Water, exhaust and mains enter a laboratory machine through one removable panel low on its back. Take x from the cabinet's left face, y from its front and z from the ground.

The panel lies against two posts, each 40 wide, at the cabinet's outer edges (x 0 and 630). Their rear faces are at y 593.5, with M4 nuts at x 22 and 608, z 98 and 150. A cover begins above at z 170. Below, the cabinet floor's rear edge is flush with the posts' rear faces, tops out at z 78 and is rounded to 6 mm.

All connections are at z 124: M12 water nozzles at x 200 and 250, an M22 exhaust nozzle at x 400, and a 16 A mains inlet at x 500. The inlet's body is 31.8 × 23.8, and its catches sit 1.52 mm behind its flange. An earth strap needs an M6 stud inside, at x 440, z 104.

Plug and hoses are pushed on by hand, and nozzles may drip. We build 100 a year.

Hoses and mains pass straight through this panel, so it is a flat sheet with one fold along its top: 624 × 95 mm, laser-cut and folded from DC01 steel, and powder-coated. The inlet's catches set the thickness at 1.52 mm. Steel also lets the earth stud be welded on without a hole.

The round holes are 0.5 mm larger than their threads. The inlet's opening, 32 × 24 mm, leaves 0.1 mm a side, so the inlet does not rock when a plug goes in. That holds for bare steel only: a coat of 0.07 mm leaves 0.03 mm a side, and makes the sheet 1.66 mm thick, 0.14 mm too much for the catches. The opening and 3 mm round it are therefore masked on both faces before coating, so that the inlet's flange, 37 × 29 mm, lies wholly on bare steel. That leaves a bare line of 0.5 mm round the flange; it and the bare rim inside are touched up with paint once the inlet is in. The earth stud is masked too, so that its strap meets bare metal. The inlet stands level with the water nozzles and 250 mm from the nearer one, so a drip falls clear of it.

The top edge stays 1 mm below the cover; beyond the fold's ends it is cut back by another 4 mm, so that the bend doesn't tear the sheet. The lower edge laps the floor's rounded edge by 4 mm; a push on the panel meets the floor after about 0.4 mm. A pull has only the four end screws against it, 586 mm apart, so a tight plug would bow a flat sheet outward: at 60 N by 2 mm if the posts held its ends rigidly, and by 16 mm if they let them tilt. That is too weak for a mains inlet. The top edge therefore has a fold 15 mm deep, inward between the posts from x 43 to 587, which keeps the bow to about 1.5 mm.

The model, in CadQuery:

```python
"""Services panel: x from the cabinet's left face, y up from the ground, z from the panel's outer face toward the cabinet's front."""

import cadquery as cq

SHEET = 1.52
CLEAR = {2: 2.4, 3: 3.4, 4: 4.5, 5: 5.5, 6: 6.6, 8: 9, 10: 11}
BASE_WIDTH = 630
FLOOR_Z = 78
COVER_Z = 170  # the rear cover above, the services panel below
SERVICE_SCREWS = [(x, z) for x in (22, BASE_WIDTH - 22) for z in (98, 150)]
SERVICE_Z, WATER_XS, EXHAUST_X, INLET_X = 124, (200, 250), 400, 500
POST_WIDTH, FOLD_DEPTH = 40, 15
FOLD_LENGTH = BASE_WIDTH - 2 * (POST_WIDTH + 3)

# Fits bare steel: the opening and 3 mm round it are masked on both faces before coating
inlet = (
    cq.Workplane("XY")
    .box(32, 24, SHEET, centered=(True, True, False))
    .edges("|Z")
    .fillet(1)
    .translate((INLET_X, SERVICE_Z, 0))
)

# Stiffens the top edge between the posts against a pull on the plug; its inside radius is one thickness
fold = (
    cq.Workplane("XY")
    .box(FOLD_LENGTH, 10, FOLD_DEPTH, centered=False)
    .edges(">Y and <Z")
    .fillet(2 * SHEET)
    .cut(
        cq.Workplane("XY")
        .box(FOLD_LENGTH, 10 - SHEET, FOLD_DEPTH, centered=False)
        .edges(">Y and <Z")
        .fillet(SHEET)
        .translate((0, 0, SHEET))
    )
    .translate((POST_WIDTH + 3, COVER_Z - 11, 0))
)

piece = (
    cq.Workplane("XY")
    .box(BASE_WIDTH - 6, COVER_Z - FLOOR_Z - 1, SHEET, centered=False)  # ends 4 below the fold's top, clear of the bend
    .translate((3, FLOOR_Z - 4, 0))
    .edges("|Z")
    .fillet(2)
    .faces(">Z")
    .workplane(origin=(0, 0, SHEET))
    .pushPoints(SERVICE_SCREWS)
    .hole(CLEAR[4])
    .pushPoints([(x, SERVICE_Z) for x in WATER_XS])
    .hole(12.5)
    .pushPoints([(EXHAUST_X, SERVICE_Z)])
    .hole(22.5)
    .cut(inlet)
    .union(fold)
)

result = piece
```
